- Rolls on top of passing wood blocks and presses them level, under a sprung arm.
- Datum: the arm's front face. The wood's rear edge runs in the same plane, and the narrowest wood is 15 mm wide.
- It turns on a sealed 608 ball bearing, 22 mm outside and 7 mm wide, which sits from 4 to 11 mm in front of the arm. A 14 mm screw head holds the inner ring from the front.
- The axle runs 35 mm above the wood.
- The wheel must not creep off its bearing toward the front.
- Spring load is 40 N, rising to 60 N when a step lifts the wheel by 7 mm.
- Wood speed is 80 m/min. Softwood must not be marked.
- Wet glue, dust and knocks from block edges.
- 480 a year.

An axle 35 mm above the wood means a 70 mm wheel, which turns at 80 / (π x 0.07) = 364 rpm. I turn it from cast PA6 rod. Nylon is softer than steel, so a knock against a block's edge is less likely to dent pine, and a plain disc needs no mould.

It is 10 mm wide and runs from 1.6 to 11.6 mm in front of the arm. So it clears the arm, and its whole width still rests on the narrowest wood.

The bearing's seat is bored 0.09 mm under 22 mm, a tighter press than steel would need, since nylon gives. The press is not trusted alone: a shoulder 2.4 mm thick with a 19 mm hole lies between bearing and arm. If the wheel creeps forward, this shoulder meets the outer ring. The front of the seat is open, which leaves room for the screw head.

The model, in OpenSCAD:

```openscad
// Hold down wheel. Its shoulder lies between bearing and arm, so it can't work off.
// z = 0 is the wheel's rear face, 1.6 mm in front of the arm, and z points to the front.

$fn = 180;

NYLON_FIT = 0.09;
ROLL_D = 70;
ROLL_W = 10;
ROLL_SHOULDER = 2.4;
LEAD = 1;
eps = 0.01;


// A shaft along z with chamfered ends.
module shaft(d, length, lead = LEAD) {
    r = d / 2;
    rotate_extrude()
        polygon([
            [0, 0], [r - lead, 0], [r, lead],
            [r, length - lead], [r - lead, length], [0, length]
        ]);
}


difference() {
    shaft(ROLL_D, ROLL_W);
    translate([0, 0, ROLL_SHOULDER])
        cylinder(d = 22 - NYLON_FIT, h = ROLL_W);  // seat of a 608
    translate([0, 0, -eps])
        cylinder(d = 19, h = ROLL_W + 2 * eps);
}
```
